A basic building block for children of four to six, pushed together and pulled apart by hand thousands of times.

- Datum: centre of the underside, z up.
- Below: four studs at (±8, ±8) mm, 8.2 mm in diameter and 3.5 mm high.
- Above: the next piece rests at z = 16 mm and needs the same four studs.
- Beside: neighbours on a 16 mm grid; this piece owns a 32 x 32 mm plot.
- A cross axle, 4.8 mm over 1.8 mm ribs, must stay put when pushed into any stud from above, and must turn freely on the centre line.
- Load: 2 N of bricks on top, and falls from 850 mm.
- Needed: 80,000 a year.

What matters here is a grip that a small child can undo and that 80,000 bricks a year repeat. That means injection moulding, in ABS, which is stiff and shrinks evenly.

The brick is 31.8 mm square, leaving 0.1 mm a side to its neighbours, and its corners are rounded about their studs. The walls are 1.1 mm and the roof 1.2 mm. Solid walls gripping the studs would be too stiff, so each stud below is held at three places: by two thin wall ribs and the central tube. Together they squeeze it by 0.04 mm on the diameter, set at a third of the stud's height because the 0.6 degree draft changes the gap with depth.

Each stud on top has a cross-shaped hole through the roof. It narrows to 4.76 mm across, which holds the axle by its rib tips. The hole in the middle of the roof is 5.1 mm, so an axle turns there.

The model, in build123d:

```python
"""Brick 2x2."""

import math
from build123d import *

PITCH = 16
LAYER = 16
GAP = 0.1  # a side, between neighbours
WALL = 1.2
RIB = 1.1
EDGE = 0.4
DRAFT = 0.6
STUD_D, STUD_H = 8.2, 3.5
GRIP = 0.04
TUBE_D = PITCH * math.sqrt(2) - STUD_D
AXLE_D = 4.8
AXLE_RIB = 1.8
AXLE_CORE = 3.6
BORE = 5.1
CUT = Mode.SUBTRACT


def drafted(start, end, mode=Mode.ADD, angle=DRAFT, on=Plane.XY):
    """Extrudes the sketch just drawn from one height to the other, narrowing by the draft."""
    prisms = extrude(amount=abs(end - start), taper=angle, mode=Mode.PRIVATE).solids()
    prisms = [on.location * Pos(0, 0, start) * (p if p.center().Z * (end - start) > 0 else p.mirror(Plane.XY)) for p in prisms]
    if mode != Mode.PRIVATE:
        add(prisms, mode=mode)
    return prisms


def straight(start, end, mode=Mode.ADD, on=Plane.XY):
    """The same without draft, for seats, pin holes and low walls."""
    return drafted(start, end, mode, 0, on)


def lean(height, angle=DRAFT):
    return abs(height) * math.tan(math.radians(angle))


def discs(places, d):
    with BuildSketch() as sketch:
        with Locations(*places):
            Circle(d / 2)
    add(sketch.faces())


def slabs(places, x, y):
    with BuildSketch() as sketch:
        with Locations(*places):
            Rectangle(x, y)
    add(sketch.faces())


def turned(points, mode=Mode.ADD, places=((0, 0),), rounds=()):
    """Revolves an outline of (radius, height) about z at each place; rounds lists (corner, radius)."""
    with BuildSketch(Plane.XZ) as profile:
        Polygon(*points, align=None)
        for corner, radius in rounds:
            fillet(profile.vertices().sort_by_distance((*points[corner], 0))[0], radius)
    ring = revolve(profile.sketch, Axis.Z, mode=Mode.PRIVATE)
    if mode != Mode.PRIVATE:
        add([Pos(*place) * ring.solid() for place in places], mode=mode)
    return ring


def pipe(outer, inner, root, tip):
    """Outline of a moulded tube that has these diameters at its tip and thickens toward its root."""
    more = lean(tip - root)
    return [(inner / 2, tip), (outer / 2, tip), (outer / 2 + more, root), (inner / 2 - more, root)]


def outline(nx, ny, inset=0):
    """Plan of a brick of nx by ny studs: every corner is concentric with its stud."""
    with BuildSketch() as plan:
        x, y, r = (n * PITCH - 2 * (GAP + inset) for n in (nx, ny, 1))
        if nx == ny == 1:
            Circle(r / 2)
        elif ny == 1:
            SlotOverall(x, y)
        else:
            RectangleRounded(x, y, r / 2)
    return plan.face()


def grid(nx, ny):
    return [((i - (nx - 1) / 2) * PITCH, (j - (ny - 1) / 2) * PITCH) for i in range(nx) for j in range(ny)]


def cross(start, end, ribs=0, tips=0, angle=DRAFT):
    """The kit's axle section from one height to the other, with its ribs and their tips widened by so much at the start."""
    with BuildPart() as part:
        for size in ((AXLE_D + 1, AXLE_RIB + ribs), (AXLE_RIB + ribs, AXLE_D + 1)):
            slabs([(0, 0)], *size)
            drafted(start, end, angle=angle)
        for d, mode in ((AXLE_CORE + ribs, Mode.ADD), (AXLE_D + tips, Mode.INTERSECT)):
            discs([(0, 0)], d)
            drafted(start, end, mode, angle)
    return part.part


def cross_holes(places, mouth, floor, grip=GRIP):
    """Holes that narrow from the mouth, and at their waist grip an axle by the tips of its ribs."""
    flare = 2 * lean(floor - mouth)
    pin = cross(mouth, floor, 0.1 + flare, flare - grip)
    add([Pos(*place) * pin.solid() for place in places], mode=CUT)


def studs(places, z, depth):
    turned([(0, z - 0.2), (STUD_D / 2, z - 0.2), (STUD_D / 2, z + STUD_H), (0, z + STUD_H)], places=places, rounds=[(2, EDGE)])
    cross_holes(places, z + STUD_H, z + STUD_H - depth)


def clutch(nx, ny, roof, mode=Mode.ADD):
    """Ribs on the walls and tubes between the stud places, which together grip the studs below."""
    tip = (STUD_D - GRIP) / 2 - lean(roof - STUD_H / 3)
    length, places = PITCH / 2 - GAP - WALL / 2 - 0.2 - tip, grid(nx, ny)
    with BuildSketch() as ribs:
        for x, y in places:
            for dx, dy in ((1, 0), (-1, 0), (0, 1), (0, -1)):
                if (x + dx * PITCH, y + dy * PITCH) not in places:
                    with Locations((x + dx * (tip + length / 2), y + dy * (tip + length / 2))):
                        Rectangle(length, RIB + 2 * lean(roof), rotation=90 * dy)
    add(ribs.faces())
    solids = drafted(roof, 0, Mode.PRIVATE)
    if nx > 1:
        outer = (TUBE_D if ny > 1 else PITCH - STUD_D) + GRIP - 2 * lean(STUD_H / 3)
        tube = turned(pipe(outer, outer - 2 * RIB, roof, 0), Mode.PRIVATE)
        solids += [Pos(*place) * tube.solid() for place in grid(nx - 1, max(ny - 1, 1))]
    if mode != Mode.PRIVATE:
        add(solids)
    return solids


def brick_shell(part, nx, ny, height):
    add(outline(nx, ny))
    drafted(0, height)
    fillet(part.edges().group_by(Axis.Z)[-1], EDGE)
    add(outline(nx, ny, WALL - 0.1))
    drafted(0, height - WALL, CUT)
    clutch(nx, ny, height - WALL + 0.2)


nx = 2
ny = 2
height = LAYER

with BuildPart() as part:
    brick_shell(part, nx, ny, height)
    studs(grid(nx, ny), height, STUD_H + WALL)
    if ny > 1:
        discs(grid(nx - 1, ny - 1), BORE)
        straight(height - WALL, height, CUT)

result = part.part
```
